- Carries 63 A continuously from the upper cap of a fuse link to a wire terminal.
- Datum: (depth from the housing's back, height from its foot), symmetrical about the pole's middle.
- Cap: Ø14.3, its axis at (38.2, 67.8), leaning 12° forward; its top end is at height 70. It swings in from the front about a hub at (43.5, 32.5). The tube that guides the link takes all room below height 63.8.
- A separate spring presses the contact faces on to the cap from outside.
- Terminal: an M5 screw at height 97 pushes backward on the clip at depth 18.5 with 2,500 N and clamps the wire behind it. The clamp round it is 10.6 wide inside, 9 high.
- Side walls 22 apart; warm cabinet air.
- 150,000 a year.

A joint between contact and terminal would add heat, so both are one stamping in 1.2 mm ETP copper, silver plated for the contact faces.

The strap is 15 mm wide: 18 mm², or 3.5 A/mm². Each jaw is 7.5 mm high, 9 mm², and carries half the current at the same density. Only inside the clamp does the tail narrow to 9 mm, to pass between its sides, and there the wire lies on it.

The jaws begin at height 64, just above the guide tube, and run past the cap's end, so they hold its outer half. Their flat faces are 14.3 mm apart and 3.2 mm long in depth, enough for the leaning cap. Lips flared at 30° open the mouth to about 17.7 mm and spread the jaws as the cap swings in.

The back stands at depth 24 to give the arms length. The strap then cranks 6.1 mm backward to meet the screw.

The model, in FreeCAD:

```python
"""Upper clip."""

import math

import FreeCAD as App
import Part
from FreeCAD import Vector

SIDE = App.Placement(Vector(0, 0, 0), App.Rotation(Vector(0, -1, 0), Vector(0, 0, 1), Vector(-1, 0, 0)))
PLAN = App.Placement(Vector(0, 0, 0), App.Rotation(Vector(0, -1, 0), Vector(1, 0, 0), Vector(0, 0, 1)))
LEFT, RIGHT = -1, 1
FRONT = 49.5
CAP_FRONT = 38.5
FUSE_D = 14.3
TERMINALS = [(CAP_FRONT, 97), (FRONT, 8)]
SCREW_L = 13
HEAD_H = 3
HEAD_SUNK = 4
TAIL_FRONT = HEAD_SUNK + HEAD_H + SCREW_L
CLIP_T, CLIP_R, TAIL_W, STRAP_W, FLARE = 1.2, 1, 9, 15, 30  # 18 mm2 from the jaws to the cage
CAGE_H = 9
POCKET = CAGE_H / 2 + 0.3
UPPER_JAW = (64, 71.5)
UPPER_BACK = 24
UPPER_TAIL = TERMINALS[0][0] - TAIL_FRONT - CLIP_T / 2
UPPER_END = TERMINALS[0][1] + CAGE_H / 2
UPPER_NECK = TERMINALS[0][1] - POCKET
UPPER_CRANK = (74.5, 80.5)
ARM_X = 9.2
JAW_X = (FUSE_D + CLIP_T) / 2
UPPER_LINE = [(UPPER_BACK, ARM_X), (36.5, JAW_X), (40.2, JAW_X), (43, JAW_X + 2.8 * math.tan(math.radians(FLARE)))]
UPPER_STRAP = [(UPPER_BACK, UPPER_JAW[1]), (UPPER_BACK, UPPER_CRANK[0]), (UPPER_TAIL, UPPER_CRANK[1]), (UPPER_TAIL, UPPER_END)]


def shape(*points):
    """A polygon with its corners rounded."""
    corners = [Vector(p[0], p[1], 0) for p in points]
    bends = []
    for i, p in enumerate(points):
        corner = corners[i]
        if len(p) == 3:
            r = p[2]
            a = (corners[i - 1] - corner).normalize()
            b = (corners[(i + 1) % len(corners)] - corner).normalize()
            half = a.getAngle(b) / 2
            reach = r / math.tan(half)
            middle = corner + (a + b).normalize() * (r / math.sin(half) - r)
            bends.append([corner + a * reach, middle, corner + b * reach])
        else:
            bends.append([corner])
    edges = []
    for bend, following in zip(bends, bends[1:] + bends[:1]):
        if len(bend) == 3:
            edges.append(Part.Arc(*bend).toShape())
        edges.append(Part.LineSegment(bend[-1], following[0]).toShape())
    return Part.Face(Part.Wire(edges))


def mirrored(half):
    """A plan's points on both sides of x = 0."""
    return [(x, -y) for x, y in half[::-1]] + list(half)


def strip(line, t, r):
    """The face of a strip that is bent along its middle line, with the inner radius r."""
    points = [Vector(x, y, 0) for x, y in line]
    ways = [(b - a).normalize() for a, b in zip(points, points[1:])]
    sides = {LEFT: [], RIGHT: []}
    for p, a, b in zip(points, ways[:1] + ways, ways + ways[-1:]):
        mitre, turn = Vector(0, 0, 1).cross(a + b) * (1 / (1 + a.dot(b))), a.cross(b).z
        for side, row in sides.items():
            q = p + mitre * (side * t / 2)
            row.append((q.x, q.y, r if turn * side > 0 else r + t) if abs(turn) > 1e-6 else (q.x, q.y))
    return shape(*sides[LEFT], *sides[RIGHT][::-1])


def prism(face, plane, start, end):
    """An extrusion."""
    solid = face.extrude(Vector(0, 0, end - start))
    solid.translate(Vector(0, 0, start))
    return solid.transformed(plane.toMatrix())


def strap(line, neck):
    """A clip's strap, which narrows to the tail where it enters the cage."""
    tail, end = line[-1]
    p = prism(strip(line, CLIP_T, CLIP_R), SIDE, -STRAP_W / 2, STRAP_W / 2)
    for side in (LEFT, RIGHT):
        x = side * (TAIL_W + STRAP_W) / 2 - STRAP_W / 2
        notch = Part.makeBox(STRAP_W, 2 * CLIP_T, 2 * abs(end - neck), Vector(x, -tail - CLIP_T, neck))
        notch = notch.makeFillet(0.6, [e for e in notch.Edges if e.BoundBox.YLength > CLIP_T])
        p = p.cut(notch)
    return p


jaws = prism(strip(mirrored(UPPER_LINE), CLIP_T, CLIP_R), PLAN, *UPPER_JAW)
result = jaws.fuse(strap(UPPER_STRAP, UPPER_NECK)).removeSplitter()
Part.show(result)
```
